A screwdriving head floats upward against two springs, and this part joins the driver to the float's guide. 300 a year.

Datum: x 0 in the bit's plane, y 0 on the guide block's front face, y rearward, z 0 at the underside of the driver's bracket; mm. The block is 27 wide and 45.4 long, with its middle at z 28.3 and M3 threads 3.5 deep on a 20 mm square. The rail's plate is at y 13. The bracket, 10 thick, stands with its rear face at y −8 and has M4 threads at (±10, z 5).

A fixed bar has its underside at z 61, from y 1 to 13. The springs, 8 outside, stand under it at (±20, y 6), 32 long at rest. A guide bolt runs down each, with a 5 mm shoulder and 8 mm of M4 thread below the spring.

Float is 8 mm, and the bar must stop this part, not the block. The springs reach 26 N each; at the stop the Z drive can push with 340 N. Everything passes a 65 mm wide opening.

The springs stand beside the guide block, so the plate wraps round it: a web 8 mm thick in front, and an ear 12 mm deep on each side. The ears are 28 mm apart, which leaves 0.5 mm beside the block, and they end 1 mm before the rail's plate. The whole is 52 mm wide.

At 53 mm high, the ears meet the bar after exactly 8 mm. The block's end is then still 2 mm short of it, so the 340 N goes through the ears and not into the guide's end cap.

Each spring stands in a pocket 8.5 mm wide and 24 mm deep, which keeps it upright. Below the pocket, an M4 thread 10 mm deep takes the guide bolt. The bracket's screws are sunk into the web from behind and go in before the plate meets the block.

It is milled from a billet of aluminium 6061-T6: back and ears, then the front, then pockets and threads from above. It is tumbled and anodised black.

The part in CadQuery (millimetres):

```python
"""Float plate. The springs stand in pockets of its two ears, which meet the spring bar at the end of the float."""

import cadquery as cq

SIDES = (-1, 1)
GUIDE_12 = dict(top=13, long=45.4, holes=(20, 20))
SLIDE_FRONT = 168
HEAD_Z, HEAD_PLATE_W, HEAD_PLATE_T = 473, 52, 8
FLOAT = 8
FLOAT_SPARE = 2
SPRING_BAR_Z = 534
FLOAT_RAIL_Y = SLIDE_FRONT - HEAD_PLATE_T
FLOAT_Y, FLOAT_BLOCK_Z = FLOAT_RAIL_Y - GUIDE_12["top"], SPRING_BAR_Z - FLOAT - FLOAT_SPARE - GUIDE_12["long"] / 2
FLOAT_T, FLOAT_H, FLOAT_EAR, FLOAT_POCKET = 8, SPRING_BAR_Z - FLOAT - HEAD_Z, 12, 8.5
FLOAT_SPRING_L, FLOAT_BOLT = 32, (20, 153)
DRIVER_PLATE_T = 10
PITCH = {3: 0.5, 4: 0.7}
CLEARANCE = {3: 3.4, 4: 4.5}
COUNTERBORE = {3: 6, 4: 8}

FLOAT_BOLTS_AT = [(s * FLOAT_BOLT[0], FLOAT_BOLT[1] - FLOAT_Y) for s in SIDES]


def blind_thread(body, d, depth, spots):
    """A tapped hole whose drill runs two pitches past the thread."""
    return (
        body.pushPoints(spots).hole(d, depth)
        .pushPoints(spots).hole(d - PITCH[d], depth + 2 * PITCH[d])
    )


plate = (
    cq.Workplane("XY")
    .box(HEAD_PLATE_W, FLOAT_T + FLOAT_EAR, FLOAT_H, centered=(True, False, False))
    .translate((0, -FLOAT_T, 0))
    .cut(
        cq.Workplane("XY")
        .box(HEAD_PLATE_W - 2 * FLOAT_EAR, FLOAT_EAR, FLOAT_H, centered=(True, False, False))
    )
)

# Spring pockets, with the bolt threads in their floors
plate = (
    plate.copyWorkplane(cq.Workplane("XY", origin=(0, 0, SPRING_BAR_Z - FLOAT_SPRING_L - HEAD_Z)))
    .pushPoints(FLOAT_BOLTS_AT)
    .circle(FLOAT_POCKET / 2)
    .cutBlind(FLOAT_SPRING_L)
)
plate = blind_thread(plate, 4, 10, FLOAT_BOLTS_AT)

# Screws to the float block, heads at the front
plate = (
    plate.copyWorkplane(cq.Workplane("XZ", origin=(0, -FLOAT_T, FLOAT_BLOCK_Z - HEAD_Z)))
    .rarray(*GUIDE_12["holes"], 2, 2)
    .cboreHole(CLEARANCE[3], COUNTERBORE[3], 3)
)

# Screws to the driver plate, heads between the ears
plate = (
    plate.copyWorkplane(cq.Workplane("ZX", origin=(0, 0, DRIVER_PLATE_T / 2)))
    .pushPoints([(0, s * 10) for s in SIDES])
    .cboreHole(CLEARANCE[4], COUNTERBORE[4], 4.2)
)

result = plate
```
